A hydraulic oil tank on a vehicle deck is closed on one flank by this part, between end walls 500 mm apart and under a lid 740 mm above the deck. Two threaded sockets, 42 mm in the bore and 56 mm outside, are welded on its outer face, and each carries a valve 60 mm across, whose lever sweeps a radius of 49 mm as the valve is screwed in above the deck. One feeds a standby pump, 40 mm forward of mid-length and 105 mm up; the other must drain the tank almost dry, and its place is free. The tank may be brim-full of oil, unpressurised. Make 60 a year.

Brim-full, the oil presses on the foot of the wall with 850 × 9.81 × 0.74 = 6.2 kPa. Taken over the whole panel, 500 mm wide, a 4.76 mm plate sees about 0.5 × 0.0062 × 500² / 4.76² = 34 MPa. Mild steel S235 carries that easily and welds tight, so the panel stays flat, without ribs or folds: a 500 × 740 mm rectangle, laser cut.

Both socket holes are 42.4 mm, just over the sockets' bore, and are cut in the same pass.

The drain sits 52 mm up. At 40 mm the 56 mm socket would still have 12 mm below it for its weld, but the valve's lever needs 49 mm and would strike the deck by 9 mm, so that the valve couldn't be screwed in. At 52 mm the lever clears the deck by 3 mm, and about 10 L of the tank's 230 L stay below the valve's 32 mm bore.

The drain stands 150 mm forward of mid-length, 122 mm from the other socket, so that 62 mm is left between the two valve bodies for a hand or a spanner.

CAD program (FreeCAD, mm):

```python
"""Oil tank side, drawn lying on its inner face: x runs back from mid-length, and y up from the deck."""

import FreeCAD as App
import Part
from FreeCAD import Vector

T5 = 4.76
WELD_GAP = 0.4  # on the diameter, by which a hole is wider than its socket's bore

OIL_L = 500
OIL_H = 740
PORT_D = 42
STANDBY_AT = (-40, 105)
TANK_DRAIN_AT = (-150, 52)  # from mid-length, and up from the deck, which the valve's lever clears by 3 as it is screwed in


def make_oil_tank_side():
    side = Part.makeBox(OIL_L, OIL_H, T5, Vector(-OIL_L / 2, 0, 0))
    holes = [
        Part.makeCylinder((PORT_D + WELD_GAP) / 2, T5 + 2, Vector(x, y, -1))
        for x, y in [TANK_DRAIN_AT, STANDBY_AT]
    ]
    return side.cut(holes)


result = make_oil_tank_side()
Part.show(result)
```
